- Job: a removable pin that joins a hydraulic cylinder's eye to a leg link, or a bracket to the knee's nose, in an exoskeleton.
- Fork: two ears with outer faces 40 mm apart and a 13 mm slot between them; bores 8.02 mm, in line.
- Middle member: either a cylinder eye with a bush of bore 8 mm, 12 mm long, or a solid aluminium nose 13 mm thick with a bore of 8.02 mm.
- Load: 13.2 kN across the pin at worst, on the bracket at the relief pressure, reversing with each step.
- Motion: the eye swings on the pin through less than 10°.
- The ears must not be drawn in on the eye.
- It must come out with hand tools for cylinder service. Indoors, with some oil about.
- Quantity: 16 a year.

The pin works in double shear. At 7.96 mm diameter, 13.2 kN gives 13,200 / (2 × 49.8) = 133 MPa. Bending comes on top, depending on how close to the slot the ears bear, so I choose 42CrMo4, hardened, and a close fit: 0.06 mm in the ears and 0.04 mm in the bush.

It is turned from 13 mm hexagon bar, which leaves a 4 mm head for a spanner. The ground shank is then nickel plated. It stops 1 mm short of the far ear's face, so a nut seats on the ear and not on the shoulder. Behind it a 4.6 mm neck gives the M6 thread its run-out, and the thread ends 9 mm beyond the ear, enough for a lock nut. That nut is only snugged, so the ears keep clear of the eye. A 0.5 mm lead on the shank helps it through three bores.

CAD program (CadQuery, mm):

```python
"""Clevis pin 40."""

import math
import cadquery as cq

LEAD_IN = 0.5
PIN_D = 7.96
PIN_HEX = 13
PIN_HEAD = 4
SHANK_EARS = 40


def turned(*points):
    """Revolves a profile of (diameter, z) about z."""
    return cq.Workplane("XZ").polyline([(d / 2, z) for d, z in points]).close().revolve(360, (0, 0), (0, 1))


grip = SHANK_EARS

shoulder, tip = 1 - grip, -grip - 9
head = cq.Workplane("XY").polygon(6, 2 * PIN_HEX / math.sqrt(3)).extrude(PIN_HEAD)
shank = turned((0, 0), (PIN_D, 0), (PIN_D, shoulder + LEAD_IN), (PIN_D - 1, shoulder), (4.6, shoulder), (4.6, shoulder - 1.6), (6, shoulder - 1.6), (6, tip + 0.7), (4.6, tip), (0, tip))

result = head.union(shank)
```
